This part hangs a guide robot's 1.4 kg head on its nodding axis, which is the datum here, with x measured along it from the head's middle. At x 52.5 it is gripped against a 30 mm clutch on a 15 mm sleeve with a flat 6.5 mm off centre, which it must turn with; at x -52.5 it meets a hub with an 18 mm boss and three M3 threads on a 28 mm circle, one of them straight below the axis; and the plate that carries the face and helmet rests on it 58 mm above the axis, with plain holes for M3 screws at x ±34, 14 mm before and behind the axis. A 68 mm gear turns with it just inside one end, shims at the bearings take up errors in width, hands may force the head with 2.8 N m, and 300 are needed a year.

Two upright faces and a level one above them make a U, and sheet gives it in one piece: 2.28 mm aluminium 5052, laser cut and bent twice. This alloy bends without cracking and keeps the head light. Bending won't hold the width closely, but the shims allow for that.

The cheeks' inner faces lie at x ±52.5. The top's underside is 55.7 mm above the axis, well clear of the gear's 34 mm radius. The sheet is 48 mm wide, which leaves metal round the 28 mm screw circle and backs the clutch.

The two cheeks differ. One has a 15.24 mm hole with a flat, so it turns with the clutch's sleeve. The other has an 18.2 mm hole that sits on the hub's boss, and three clear holes for its screws.

The top takes four M3 clinch nuts, since nobody can hold a loose nut inside the U once the head is on its axle.

The part in CadQuery (millimetres):

```python
"""Head yoke."""

import math
import cadquery as cq

GAUGE_13 = 2.28
CLEAR = {3: 3.4, 4: 4.5, 5: 5.5, 6: 6.6}  # clearance holes
CLINCH_HOLE = {3: 4.2, 4: 5.4, 6: 8.7}
FACE_WIDTH = 6
SHAFT_D = 15
SHAFT_FLAT = 14
FRICTION_T = 1
NOD_GEAR_X = 45.5
NOD_PCD = 28
NOD_HUB_D = 18
YOKE_W = 48
BRIDGE_Z = 58


def grid(xs, ys):
    return [(x, y) for y in ys for x in xs]


YOKE_SCREWS = grid((-34, 34), (-14, 14))


def block(half, top, radius):
    """A block from the foot of the yoke up to top, with its two upper bends rounded."""
    return (
        cq.Workplane("XY", origin=(0, 0, -YOKE_W / 2))
        .box(2 * half, YOKE_W, top + YOKE_W / 2, centered=(True, True, False))
        .edges("|Y and >Z")
        .fillet(radius)
    )


def clutch_hole(plane, depth, d=SHAFT_D, flat=SHAFT_FLAT):
    r = d / 2 + 0.12
    x = flat - d / 2 + 0.12
    y = math.sqrt(r**2 - x**2)
    return (
        cq.Workplane(plane)
        .moveTo(x, -y)
        .lineTo(x, y)
        .threePointArc((-r, 0), (x, -y))
        .close()
        .extrude(depth)
    )


CHEEK_Z = FACE_WIDTH + FRICTION_T  # along the axis, from the gear's inner face out to the cheek
YOKE_HALF = NOD_GEAR_X + CHEEK_Z

# z outward along the nod axis
HUB_CHEEK = cq.Plane(origin=(-YOKE_HALF - GAUGE_13, 0, 0), xDir=(0, 0, 1), normal=(-1, 0, 0))
CLUTCH_CHEEK = cq.Plane(origin=(YOKE_HALF, 0, 0), xDir=(0, 0, -1), normal=(1, 0, 0))

yoke = (
    block(YOKE_HALF + GAUGE_13, BRIDGE_Z, 2 * GAUGE_13)
    .cut(block(YOKE_HALF, BRIDGE_Z - GAUGE_13, GAUGE_13))
    .edges("|X and <Z")
    .fillet(18)
)

hub_bore = cq.Workplane(HUB_CHEEK).circle((NOD_HUB_D + 0.2) / 2).extrude(-GAUGE_13)
nod_screws = (
    cq.Workplane(HUB_CHEEK)
    .polarArray(NOD_PCD / 2, 60, 360, 3)
    .circle(CLEAR[3] / 2)
    .extrude(-GAUGE_13)
)
yoke_screws = (
    cq.Workplane("XY", origin=(0, 0, BRIDGE_Z))
    .pushPoints(YOKE_SCREWS)
    .circle(CLINCH_HOLE[3] / 2)
    .extrude(-GAUGE_13)
)

result = (
    yoke.cut(hub_bore)
    .cut(nod_screws)
    .cut(clutch_hole(CLUTCH_CHEEK, GAUGE_13))
    .cut(yoke_screws)
)
```
